This part holds a hobby servo in a robot joint and carries the pivot opposite its shaft. A fork turns about both.

- Datum: the point on the shaft's axis midway between the fork's cheeks; plus is toward the horn.
- Servo case: 40.4 x 20 mm, its middle 10.1 mm from the axis. The ears seat at +8.1 mm, with M4 holes 49.5 x 10 mm apart. The case floor is at −18.6 mm.
- Pivot: a 3 x 8 x 4 mm bearing with its near face at −25.1 mm, held by an M3 screw. No spanner can reach behind it.
- The fork's cheek begins at −26 mm. Its web passes 29.5 mm from the axis, round the servo's short end. Ends of M3 screws stand up to 4 mm in from the web.
- Mounting face: 15 mm from the axis, with four M3 holes on a 14 mm circle, centred at 0 mm under the shaft and again 20.2 mm along the case. Screw heads are inside, 2.4 mm high.
- Shoulders: two holders in twelve have no pivot and are bolted on by their face at −24.1 mm instead. It needs four M3 holes on the same circle, level with the shaft and 20.2 mm along the case from it, with the same heads inside.
- The shaft may be at either end of the holder.
- Leads: at the hips a 2.5 mm cable tie goes through the base near its long end, and round that edge.
- Load: 1 N m and 20 N. 4,800 a year.

One laser-cut blank of 2 mm 6061-T4, bent up at front and back, gives all three faces: a base, two tabs for the ears and a wall for the pivot.

The tabs stand 41 mm apart, so the 40.4 mm case drops between them. At 1 N m each ear pair pushes 1,000 / 49.5 = 20 N, in the plane of its tab. Slots 2 mm wide free the tabs' bends from the base, which runs on between them to carry the front screw holes.

The base leaves 3 mm under the case, enough for the 2.4 mm heads. Its short-end corner is 24.1 mm from the axis, 5.4 mm inside the fork's web and 1.4 mm inside the screw ends that stand in from it.

The wall has a 4.2 mm hole for a self-clinching threaded post, so no nut is needed behind it. The post stands out 1 mm and seats the bearing, with the wall 1.9 mm clear of the fork. The wall has two such holes, 20.2 mm apart, so one part serves both hands. The four M3 holes round each bolt the wall on at the shoulders; the 3.5 mm between wall and case floor takes their 2.4 mm heads.

The model, in build123d:

```python
"""Servo holder. The base's outer face lies on z = 0, and x = 0 is the middle of the case.
The brief's datum is at y = 0, z = 15 and x = 10.1 or -10.1, by hand; +y points to the horn."""

from build123d import *

T = 2
BEND_R = 2
CORNER = T + BEND_R  # a bend ends this far from the outer face
PATTERN_R = 7
CENTRE_HOLE = 8  # in a cheek it is the H7 seat of an F693ZZ bearing
M3_HOLE = 3.2
M4_HOLE = 4.4
SERVO_OFF = 10.1  # output axis from the middle of the case
EAR_X = 24.75
EAR_Y = 5
SPLINE_TOP = 15.4
HORN_H = 5.8
HORN_DEEP = 3.3
HORN_TOP = SPLINE_TOP + HORN_H - HORN_DEEP
BEARING_W = 4
BEARING_FLANGE = (9.5, 0.9)
BEARING_FLOAT = 0.2  # under its flange: the horn locates the fork, and the bearing slides in its seat as the bends scatter
PIVOT_POST = (4.2, 3)  # across, which is also its hole in the wall, and long
U_HALF = 26  # half the fork's inside width
U_OUT = U_HALF + T
HOLDER_L = 58
HOLDER_W = 37
HOLDER_H = 25.5
HOLDER_GAP = 41  # between the tabs; also the length of the wall
HOLDER_END_Y = -17  # where the base's two ends begin
HOLDER_END_HOLES = (-2.5, -12.5)
AXIS_H = 15
WALL_Y = -(U_OUT + BEARING_FLOAT + BEARING_FLANGE[1] - BEARING_W - PIVOT_POST[1] + T)
TAB_Y = U_HALF - HORN_TOP
RELIEF = 2
ROUND = 3
FROM_EDGE = (Align.CENTER, Align.MIN)


def pattern(centre=CENTRE_HOLE, turn=0):
    """Four M3 holes on a circle of 14, about a centre hole."""
    with BuildSketch() as holes:
        Circle(centre / 2)
        with PolarLocations(PATTERN_R, 4, turn):
            Circle(M3_HOLE / 2)
    return holes.sketch


def channel(y0, y1, rise0, rise1):
    """Section of a sheet that lies on z = 0 from y0 to y1, with either end bent up by its rise."""
    with BuildSketch() as section:
        for inset, mode in ((0, Mode.ADD), (T, Mode.SUBTRACT)):
            a, b = y0 + (inset if rise0 else -CORNER * 2), y1 - (inset if rise1 else -CORNER * 2)
            with Locations(((a + b) / 2, inset)):
                RectangleRounded(b - a, 200, CORNER - inset, align=FROM_EDGE, mode=mode)
        middle = (y0 + y1) / 2
        left, right = rise0 or CORNER, rise1 or CORNER
        steps = [(y1, right), (middle, right), (middle, left), (y0, left)] if left != right else [(y1, right), (y0, left)]
        Polygon((y0, 0), (y1, 0), *steps, align=None, mode=Mode.INTERSECT)
    return Plane.YZ * section.sketch


end, gap = HOLDER_L / 2, HOLDER_GAP / 2
with BuildPart() as holder:
    extrude(channel(WALL_Y, TAB_Y, HOLDER_H, HOLDER_H), amount=end, both=True)
    with BuildSketch() as plan:
        with Locations((0, WALL_Y)):
            Rectangle(HOLDER_GAP, HOLDER_W, align=FROM_EDGE)
        with Locations((0, HOLDER_END_Y)):
            RectangleRounded(HOLDER_L, HOLDER_W, ROUND, align=FROM_EDGE)
        with Locations((0, TAB_Y - CORNER)):
            Rectangle(HOLDER_GAP, HOLDER_W, align=FROM_EDGE, mode=Mode.SUBTRACT)
        with Locations(*[(s * (gap - RELIEF / 2), TAB_Y - CORNER) for s in (-1, 1)]):
            SlotOverall(2 * RELIEF, RELIEF, rotation=90, mode=Mode.SUBTRACT)
    extrude(amount=HOLDER_H, mode=Mode.INTERSECT)
    fillet(holder.edges().filter_by(Axis.Y).group_by(Axis.Z)[-1], ROUND)
    with BuildSketch() as lip:  # the base runs on between the tabs
        with Locations((0, 0)):
            Rectangle(HOLDER_GAP - 2 * RELIEF, WALL_Y + HOLDER_W, align=FROM_EDGE)
        fillet(lip.vertices().group_by(Axis.Y)[-1], ROUND)
    extrude(amount=T)
    with BuildSketch():
        with Locations((-SERVO_OFF, 0), (SERVO_OFF, 0), (0, -SERVO_OFF)):
            add(pattern())
        with Locations(*[(x, y) for x in (-EAR_X, EAR_X) for y in HOLDER_END_HOLES]):
            Circle(M4_HOLE / 2)
    extrude(amount=T, mode=Mode.SUBTRACT)
    with BuildSketch(Plane.XZ.offset(-WALL_Y - T)):  # either pattern of the wall takes the pivot post
        with Locations((-SERVO_OFF, AXIS_H), (SERVO_OFF, AXIS_H)):
            add(pattern(PIVOT_POST[0]))
    extrude(amount=T, mode=Mode.SUBTRACT)
    with BuildSketch(Plane.XZ.offset(-TAB_Y)):  # standard servo ears, 49.5 x 10
        with Locations((0, AXIS_H)):
            with GridLocations(2 * EAR_X, 2 * EAR_Y, 2, 2):
                Circle(M4_HOLE / 2)
    extrude(amount=T, mode=Mode.SUBTRACT)

result = holder.part
```
